A servo motor stands upright on the turning part of a robot arm and needs a dust cover that one fitter can take off. Measure x backwards from the arm's turning axis and z from the level ledge behind the motor.

The motor is centred on x = 101. It is 100 square up to z = 139; above that is its round encoder, Ø84, whose top is at z = 171. Two connectors face forwards at z = 119 and 153, ending near x = 38. Leave 40 mm in front of them for plugs.

The casting's ledge begins at x = 156. From that line a flat face rises forwards at 44°. The opening in it is 152 wide and reaches 256 up the slope.

M5 threads: two in the ledge at x = 174, y = ±59, and two in the slope, 294 up it, at y = ±53. The upper pair also holds a 120 × 40 cap, centred 297 up the slope, whose seat must lie 4 above the slope. IP50, 0 to 40 °C. We need 1,500 a year.

At 1,500 a year a mould pays its way for a shape that meets two planes at 44° and carries its own screw ears. PC-ABS of V0 grade suits a cover over a motor and its plugs.

A low skirt, up to 191 mm wide, covers the sloping opening. From it a tapering tower rises round the motor to z = 199. With a 3 mm wall, that leaves 25 mm over the motor's top.

The ears are 4 mm thick with Ø5.8 holes. The lower two lie at the bottom of open pockets, so the screws clamp them straight to the ledge and a key reaches the heads from above. The upper two share one flat plate, 4 mm thick, which is also the cap's seat.

Inside corners are rounded with 1.5 mm, half the wall. The roots of the pocketed ears have 0.8 mm, which stays clear of the screw heads.

The part in CadQuery (millimetres):

```python
"""Motor hood. x is measured as in the brief; z = 0 lies 339 below the ledge."""

import math
import cadquery as cq

UP = (0, 0, 1)
REAR = (1, 0, 0)
FAR = (0, 1, 0)


def polar(radius, angle):
    return radius * math.cos(math.radians(angle)), radius * math.sin(math.radians(angle))


def grid(dx, dy, x=0, y=0):
    return [(x + u * dx / 2, y + v * dy / 2) for u, v in ((1, -1), (1, 1), (-1, 1), (-1, -1))]


CLEAR = {3: 3.4, 4: 4.5, 5: 5.5, 6: 6.6, 8: 9, 10: 11, 14: 15.5}
COVER_T = 3
EAR_T = 4
EAR_ROUND, CREASE = 0.8, 20  # radius at the root of a cover's ear, clear of the screw head; walls that meet at more degrees than this are rounded
LEDGE_X = 156
LEDGE_Z = 339
SLOPE = 44
SLOPE_FACE = cq.Plane((LEDGE_X, 0, LEDGE_Z), FAR, (polar(1, SLOPE)[1], 0, polar(1, SLOPE)[0]))
LEDGE = cq.Plane((0, 0, LEDGE_Z), REAR, UP)
HOOD_LOW_SCREWS, HOOD_TOP_SCREWS = [(174, -59), (174, 59)], [(-53, 294), (53, 294)]
HOOD_KNEE, HOOD_TOP, HOOD_BAND = 477, 538, 12  # an upright band crowns its sloping facets

# the space above both the slope and the ledge
ABOVE = (
    cq.Workplane(SLOPE_FACE).rect(1000, 1000).extrude(500)
    .intersect(cq.Workplane(LEDGE).rect(1000, 1000).extrude(500))
)


def tangents(circles, inset=0):
    """Start, middle and end of each arc of a band laid anticlockwise round circles (x, y, r); r < 0 is a hollow."""
    normals = []
    for (x, y, r), (u, v, s) in zip(circles, circles[1:] + circles[:1]):
        normals.append(math.degrees(math.atan2(v - y, u - x) - math.acos((r - s) / math.hypot(u - x, v - y))))
    arcs = []
    for k, (x, y, r) in enumerate(circles):
        sweep = (normals[k] - normals[k - 1]) % 360 - (360 if r < 0 else 0)
        arcs.append([cq.Vector(x, y) + cq.Vector(*polar(r - inset, normals[k - 1] + sweep * f)) for f in (0, 0.5, 1)])
    return arcs


def outline(circles, inset=0):
    arcs = tangents(circles, inset)
    edges = []
    for a, b in zip(arcs, arcs[1:] + arcs[:1]):
        edges += [cq.Edge.makeThreePointArc(*a), cq.Edge.makeLine(a[2], b[0])]
    return cq.Wire.assembleEdges(edges)


def stack(plane, levels):
    """A ruled loft through levels (height, circles, inset)."""
    base = cq.Location(plane)
    return cq.Solid.makeLoft([outline(circles, inset).moved(base * cq.Location((0, 0, h))) for h, circles, inset in levels], True)


def corners(w, h, r, x=0, y=0):
    return [(u, v, r) for u, v in grid(w - 2 * r, h - 2 * r, x, y)]


def both_sides(half):
    return [(x, -y, r) for x, y, r in half] + half[::-1]


def across(half):
    return half + [(-u, v, r) for u, v, r in half[::-1]]


def notches(plane, points, ways, width, wall, height, reach=30, draft=0.02):
    """Open pockets that take the screw heads down to the cover's ears."""
    r = width / 2 + wall
    pockets = []
    for (x, y), way in zip(points, ways):
        u, v = polar(reach, way)
        circles = [(x, y, r), (x + u, y + v, r)]
        pockets.append(stack(plane, [(-2 if wall else EAR_T, circles, 0), (height, circles, -height * draft)]))
    return pockets


def creases(body, hollow, rims=()):
    """The sharp edges of a body, hollow or standing out, but for those that lie in one of the planes rims."""
    found = []
    for edge in body.Edges():
        middle = edge.positionAt(0.5)
        faces = edge.ancestors(body, "Face").Faces()
        first, second = faces[0].normalAt(middle), faces[-1].normalAt(middle)
        if math.degrees(first.getAngle(second)) > CREASE and all(abs(rim.toLocalCoords(middle).z) > 0.01 for rim in rims):
            if body.isInside(middle + (first - second).normalized() * 0.1) == hollow:
                found.append(edge)
    return found


def round_corners(form, wall, rims):
    """Rounds a cover's inside corners: those of its room with half the wall, or outside the roots of its ears."""
    body = form.solids().val()
    return cq.Workplane(obj=body).newObject(creases(body, not wall, rims)).fillet(wall / 2 or EAR_ROUND)


def ear_holes(points, m, plane):
    return cq.Workplane(plane).pushPoints(points).circle((CLEAR[m] + 0.3) / 2).extrude(EAR_T, both=True)


def hood_form(wall):
    lower, upper = both_sides([(-8, 62, 16), (85, 56, 16), (154, 46, 16)]), both_sides([(-14, 35, 16), (92, 32, 16), (132, 14, 16)])
    foot = both_sides([(-8.6, 62.6, 18), (85, 56.6, 18), (154.6, 46.5, 18)])
    knee = [(HOOD_KNEE - 1.5, lower, wall), (HOOD_KNEE + 1.5, lower, wall + 0.9)] if wall else [(HOOD_KNEE, lower, 0)]  # eased inside
    tower = stack(cq.Plane.XY(), [(LEDGE_Z - 5, foot, wall), *knee, (HOOD_TOP - HOOD_BAND - 0.3 * wall, upper, wall - 0.5),
                                  (HOOD_TOP - 3 - 0.5 * wall, upper, wall), (HOOD_TOP - wall, upper, 4 + 0.4 * wall)])
    body = stack(SLOPE_FACE, [(-1, across([(60, -40, 12), (85, 270, 12)]), 1.3 * wall), (44 - wall, across([(42, 34, 12), (26, 216, 12)]), 0.5 * wall)])
    if not wall:
        pad = stack(SLOPE_FACE, [(0, corners(122, 62, 10, 0, 287), 0), (EAR_T, corners(120, 64, 10, 0, 285), 0)])
        body = body.fuse(tower, pad).clean()
    form = cq.Workplane(obj=body).intersect(ABOVE)
    for notch in notches(LEDGE, HOOD_LOW_SCREWS, (320, 40), 11.6, wall, 90, draft=0.01):
        form = form.cut(notch)
    form = round_corners(form, wall, (SLOPE_FACE, LEDGE))
    if wall:
        crown = [edge for edge in creases(tower, False) if edge.positionAt(0.5).z > HOOD_TOP - HOOD_BAND / 2]
        form = form.union(cq.Workplane(obj=tower).newObject(crown).fillet(wall / 2).intersect(ABOVE))
    return form


result = (
    hood_form(0)
    .cut(hood_form(COVER_T))
    .cut(ear_holes(HOOD_LOW_SCREWS, 5, LEDGE))
    .cut(ear_holes(HOOD_TOP_SCREWS, 5, SLOPE_FACE))
)
```
